In the welded base of a cable strength machine, this part ties the central tube to the left arm and carries a pulley, 90 mm across and 20 mm wide, on an M10 bolt through a 24 mm long inner ring. Measured from the pulley's centre, in its plane that rises 35° to the rear, the central tube's upright side lies 387 mm inboard with its underside 2 mm lower, and the arm's upright face 65 mm outboard, closing in by 3.5° toward the rear; a rope guard turns round the pulley on a 51 mm radius. The rope comes down the slope 38 mm outboard and leaves inward, pulling 873 N each way, and its 12 mm end fitting comes within 51 mm of the centre and swings sideways when slack; 200 are needed a year, for indoor use.

The pulley has to go in from below and the rope has to leave inward, so a closed tube will not do. I fold a channel from 5 mm S235, open underneath, laser cut and bent twice at a 5 mm inside radius, then welded in and powder coated.

The inside width of 104 mm clears the guard's 51 mm sweep by 1 mm a side. The flanges are 40 mm deep inside and cover the pulley. One 11 mm hole takes the bolt, and the outer end is trimmed to the arm's face.

A slot 52 mm wide through the upper corner lets the rope in and gives its end fitting room to swing. It leaves 89 mm of web. The 873 N up the slope bends the web by at most 873 × 387 × 65 / 452 = 49 N·m, which is 7 MPa on that section. The pulley hangs under the web, so both pulls, 1235 N together, act 14.5 mm below the web's middle and also bend it flatways, by 18 N·m. If only a 40 mm strip of web took that, less the 11 mm hole, it would see 148 MPa; S235 yields at 235 MPa.

The model, in CadQuery:

```python
"""Left channel, open underneath, with a slot for the cable.

y points up the slope and z out of the web's top. The origin lies in the middle plane of the central tube,
level with the pulley's centre, which is at x = -437.
"""

from math import cos, radians, sin
import cadquery as cq

M10_CLEAR = 11
FOOT_H = 12
SPINE = 100
ARM_W = 50
ARM_X = 545
ARM_Y = 451
SLOPE = 35
TOE = 4.3
CHANNEL_T, CHANNEL_W, CHANNEL_H = 5, 104, 40  # inside sizes
CHANNEL_SLOT, CHANNEL_SLOT_W, CHANNEL_SLOT_AT = 40, 52, 29  # the rope's end fitting swings in it while the rope is slack
GUIDE_OFF = 40
GUIDE_DOWN = 51
LOW_REACH = 50
LOW_SWING = 15
SMALL_D = 90
GROOVE_DEPTH = 10
ROPE = 6
RING_W = 24
FOOT_PULLEY_AT = 232
SMALL_R = SMALL_D / 2 - GROOVE_DEPTH + ROPE / 2


def point(frame, x=0, y=0, z=0):
    return cq.Vector(*(frame * cq.Location((x, y, z))).toTuple()[0])


def way(frame, x=0, y=0, z=0):
    return point(frame, x, y, z) - point(frame)


def arm(side):
    """At the toe of an arm: y up the slope, z out of its top face."""
    toe = cq.Location((side * ARM_X, ARM_Y, FOOT_H), (0, 0, 1), side * TOE)
    return toe * cq.Location((0, 0, 0), (1, 0, 0), SLOPE)


def guide(side):
    return arm(side) * cq.Location((-side * (ARM_W / 2 + GUIDE_OFF), 0, -GUIDE_DOWN))


FOOT_PULLEY = point(guide(1), LOW_REACH * sin(radians(LOW_SWING)) - SMALL_R, FOOT_PULLEY_AT, -LOW_REACH * cos(radians(LOW_SWING)))
CHANNEL = cq.Location((0, FOOT_PULLEY.y, FOOT_PULLEY.z), (1, 0, 0), SLOPE)


def brace_face(side, frame):
    """The inner face of an arm, seen from a frame; its normal points to the central tube."""
    place = frame.inverse * arm(side)
    return cq.Plane(origin=point(place, -side * ARM_W / 2), normal=way(place, -side))


side = -1

top, half = RING_W / 2, CHANNEL_W / 2


def rounded_bar(half_width, height, radius):
    """A bar along the channel, standing on its open underside, with its two upper edges rounded."""
    return (
        cq.Workplane("YZ", origin=(side * SPINE / 2, 0, top - CHANNEL_H))
        .polyline([(half_width, 0), (half_width, height), (-half_width, height), (-half_width, 0)])
        .close()
        .extrude(side * ARM_X)
        .edges("|X and >Z")
        .fillet(radius)
    )


beyond_brace = cq.Workplane(brace_face(side, CHANNEL)).rect(2 * ARM_X, 2 * ARM_X).extrude(-ARM_X)
bolt_hole = cq.Workplane("XY").center(side * FOOT_PULLEY.x, 0).circle(M10_CLEAR / 2).extrude(2 * top)
slot = (
    cq.Workplane("XY", origin=(side * (FOOT_PULLEY.x + CHANNEL_SLOT_AT), half, top))
    .box(CHANNEL_SLOT_W, CHANNEL_SLOT, 2 * top + CHANNEL_SLOT)
)

result = (
    rounded_bar(half + CHANNEL_T, CHANNEL_H + CHANNEL_T, 2 * CHANNEL_T)
    .cut(rounded_bar(half, CHANNEL_H, CHANNEL_T))
    .cut(beyond_brace)
    .cut(bolt_hole)
    .cut(slot)
)
```
